- Fixes the rear end of an induction coil's cage to a steel cross beam in a tilting cooking head.
- Datum: coil axis. Angles are counter-clockwise from x, seen on the face that meets the beam; sizes in mm.
- Beam: flat, 200 high (y ±100), with M6 threads at x ±255, y ±68.
- Coil tube: 454 outside, glued into the part.
- Six tie rods, 16 across, tapped M8, at radius 264, from 30 degrees in steps of 60. They start at the part's front face.
- Sensor bar: 30 wide, 10 thick, along the axis at -60 degrees, inner face at radius 257.
- Surrounding shell: 703 inside.
- Load: 25 kg, centred 300 ahead of the beam, at any tilt.
- The field is 25 kW at 20 kHz, with the first turn about 50 away; cooling air passes.
- 300 pieces a year.

A closed metal ring this near the coil would act as a shorted turn and heat up. I therefore use phenolic laminate, 10 mm thick, cut flat with drilled screw holes.

The bore is 454.2 mm, which leaves a thin glue gap round the tube. The outside is 560 mm, 16 mm beyond the circle of the tie rods and well inside the shell.

The rods' holes are countersunk on the beam's side, so that the M8 heads lie flush. The ring's seat doesn't depend on that: the beam ends at y ±100, and the nearest heads begin at y ±123. The four M6 screws go in from the front through 6.6 mm holes. The load's 74 N m pulls each of them with about 270 N; under a 17 mm washer that presses the laminate with 1.4 MPa.

The sensor bar sits in an open notch 30.2 mm wide, cut in from the rim to radius 257, so it can be glued in last, from outside.

The part in build123d (millimetres):

```python
"""Rear coil ring."""

from math import cos, radians, sin, tan
from build123d import *

M6_CLEAR = 6.6
M8_CLEAR = 9
WOK_R = 207
WOK_T = 4
RUNNING_GAP = 7  # round the turning wok, to the mat that lines the coil tube; sag, run-out, heat and play take 3.5 of it
RING_HOLE_R = WOK_R + WOK_T + RUNNING_GAP
FORMER_T, MAT_T = 3, 6
FORMER_R = RING_HOLE_R + MAT_T + FORMER_T
CAGE_R = 280
CAGE_T = 10
ROD_R = 264
CAGE_SCREWS = [(i * 255, j * 68) for i in (-1, 1) for j in (-1, 1)]
SIGHT_ANGLE = 60
SIGHT_BAR_R = 262
SIGHT_BAR_W = 30


def level(z):
    """Across x and y at height z; it faces up."""
    return Plane.XY.offset(z)


def ring(r, count, start=0):
    return [(r * cos(radians(start + k * 360 / count)), r * sin(radians(start + k * 360 / count))) for k in range(count)]


RODS = ring(ROD_R, 6, 30)


def rect(x0, y0, x1, y1, r=0):
    return [(x0, y0, r), (x1, y0, r), (x1, y1, r), (x0, y1, r)]


def outline(corners):
    """A face from corners (x, y) or (x, y, radius)."""
    spots, ends = [Vector(c[0], c[1]) for c in corners], []
    for k, (c, p) in enumerate(zip(corners, spots)):
        back, ahead = (spots[k - 1] - p).normalized(), (spots[(k + 1) % len(spots)] - p).normalized()
        r, half = c[2] if len(c) > 2 else 0, radians(back.get_angle(ahead)) / 2
        ends.append((p + back * r / tan(half), p + (back + ahead).normalized() * (r / sin(half) - r), p + ahead * r / tan(half)) if r else (p,))
    edges = []
    for here, there in zip(ends, ends[1:] + ends[:1]):
        if len(here) == 3:
            edges.append(Edge.make_three_point_arc(*here))
        if (there[0] - here[-1]).length > 1e-6:
            edges.append(Edge.make_line(here[-1], there[0]))
    return Face(Wire(edges))


def pad(plane, corners, depth, mode=Mode.ADD):
    extrude(plane * outline(corners), amount=abs(depth), dir=plane.z_dir * (1 if depth > 0 else -1), mode=mode)


def pocket(plane, corners, depth):
    pad(plane, corners, depth, Mode.SUBTRACT)


def rounds(plane, spots, d, depth, mode=Mode.ADD):
    discs = [plane * Face(Wire.make_circle(d / 2, Plane((x, y, 0)))) for x, y in spots]
    extrude(discs, amount=abs(depth), dir=plane.z_dir * (1 if depth > 0 else -1), mode=mode)


def holes(plane, spots, d, depth):
    rounds(plane, spots, d, depth, Mode.SUBTRACT)


def turned(profile, plane=Plane.XY, mode=Mode.ADD):
    """Revolves corners (radius, height) about the plane's normal."""
    revolve(plane.location * (Plane.XZ * outline(profile)), Axis(plane.origin, plane.z_dir), mode=mode)


def countersunk(plane, spots, d, clear, depth):
    """Holes for ISO 10642 heads, 2.24 d across."""
    with Locations(plane):
        with Locations(*spots):
            CounterSinkHole(clear / 2, 1.12 * d, depth, 90)


def round_tube(d, bore, z0, z1):
    turned(rect(bore / 2, z0, d / 2, z1))


def cage_ring(bar_angle):
    round_tube(2 * CAGE_R, 2 * FORMER_R + 0.2, 0, CAGE_T)
    pocket(level(0).rotated((0, 0, bar_angle)), rect(SIGHT_BAR_R - CAGE_T / 2, -SIGHT_BAR_W / 2 - 0.1, CAGE_R + 1, SIGHT_BAR_W / 2 + 0.1), CAGE_T)
    countersunk(level(CAGE_T), RODS, 8, M8_CLEAR, CAGE_T)


with BuildPart() as part:
    cage_ring(-SIGHT_ANGLE)
    holes(level(0), CAGE_SCREWS, M6_CLEAR, CAGE_T)

result = part.part
```
